The spindle of a hand brace runs in a loose bush at the front of the ratchet housing. This part keeps the bush in, and must come off for greasing. Distances run forward from the step on the housing's barrel.

- Barrel: 29 mm across. In front of the step is a spigot 11 mm long with an external M27 x 1 thread that starts at 1.5 mm.
- Bush: 22.97 mm outside, front face at 17.3 mm.
- Spindle: a 20 mm neck passes through and turns.
- Chuck: its rear face comes back to 27.3 mm.
- A sliding bar beside the barrel has its face 15 mm from the axis, and reaches forward to 7.3 mm.
- Pull: 200 N from the bush when a bit is drawn back.
- Exposed to damp, dust and hands. We need 4,000 a year.

The job is a threaded sleeve with a lip. I turn it from free-cutting steel 11SMnPb30, knurl it and nickel plate it.

The lip starts at 17.4 mm, 0.1 mm in front of the bush, so the rim seats on the barrel's step and the bush isn't clamped. Its hole is 20.4 mm, a close gap round the neck against dust. The bush bears on 88 mm² of lip, so 200 N gives 2.3 MPa. The thread's bore is 11.6 mm deep, with a relief groove at its end, and engages over eight turns. A removable locking compound secures it.

Outside, the knurl is 29.4 mm across, clear of the sliding bar, and runs for 12 mm. A plain 27.5 mm band follows, where the bore is smaller. The total length of 19.2 mm stays 8 mm short of the chuck. The front face has a shallow recess.

The model, in FreeCAD:

```python
"""Front collar."""

import math

import FreeCAD as App
import Part
from FreeCAD import Vector

KNURL_DEPTH = 0.3
KNURL_HELIX = 30
CAP_TEETH = 54
RELIEF = 1.5
INNER_RELIEF = 0.2
CAP_THREAD = 27
BUSH_D = 23
CAP_D = 29.4
BAND_D = 27.5
COLLAR_L = 19.2
COLLAR_KNURL = 12
NECK_D, RECESS_D, RECESS_DEPTH = 20, 24.5, 0.6
COLLAR_DEPTH = 11.6
COLLAR_LIP = 17.4
COLLAR_OUT = [(RECESS_D, COLLAR_L), (BAND_D, COLLAR_L), (BAND_D, COLLAR_KNURL + 1), (CAP_D, COLLAR_KNURL), (CAP_D, 0)]
COLLAR_RECESS = [(NECK_D + 0.4, COLLAR_L - RECESS_DEPTH), (RECESS_D, COLLAR_L - RECESS_DEPTH)]
COLLAR_IN = [(CAP_THREAD, 0), (CAP_THREAD, COLLAR_DEPTH), (BUSH_D + 0.15, COLLAR_DEPTH), (BUSH_D + 0.15, COLLAR_LIP), (NECK_D + 0.4, COLLAR_LIP)]


def polygon_face(points):
    return Part.Face(Part.makePolygon(points + points[:1]))


def turned(profile):
    """A profile revolved about z."""
    points = [Vector(d / 2, 0, z) for d, z in profile]
    return polygon_face(points).revolve(Vector(0, 0, 0), Vector(0, 0, 1), 360)


def inner_relief(thread, z):
    return Part.makeCylinder((thread + INNER_RELIEF) / 2, RELIEF, Vector(0, 0, z - RELIEF))


def knurl(d, teeth, z0, z1):
    """A long rod with rows of pointed diamonds from z0 to z1; a piece is trimmed to it."""
    rise, root, faces = math.pi * d / teeth / 2 / math.tan(math.radians(KNURL_HELIX)), d / 2 - KNURL_DEPTH, []
    rows = range(math.floor(z0 / rise) - 1, math.ceil(z1 / rise) + 2)

    def node(i, j, r=root):
        return Vector(r * math.cos(math.pi * i / teeth), r * math.sin(math.pi * i / teeth), j * rise)

    for j in rows:
        for i in range(j % 2, 2 * teeth, 2):
            foot = [node(i - 1, j), node(i, j - 1), node(i + 1, j), node(i, j + 1)]
            faces += [[foot[k - 1], foot[k], node(i, j, d / 2 - 0.02)] for k in range(4)]
    for j, side in ((rows[0], -1), (rows[-1], 1)):
        rim = [node(i, j + side * ((i + j + 1) % 2)) for i in range(2 * teeth)]
        faces += [[rim[k - 1], rim[k], Vector(0, 0, side * 50 * d)] for k in range(2 * teeth)]
    shell = Part.Shell([polygon_face(corners) for corners in faces])
    return Part.Solid(shell)


collar = turned(COLLAR_OUT + COLLAR_IN + COLLAR_RECESS)
top_edges = [e for e in collar.Edges if e.BoundBox.ZMin > COLLAR_L - 0.01]
collar = collar.makeFillet(0.6, [max(top_edges, key=lambda e: e.Curve.Radius)])
collar = collar.cut(inner_relief(CAP_THREAD, COLLAR_DEPTH)).removeSplitter()
collar = collar.common(knurl(CAP_D, CAP_TEETH, 0, COLLAR_KNURL))

result = collar
Part.show(result)
```
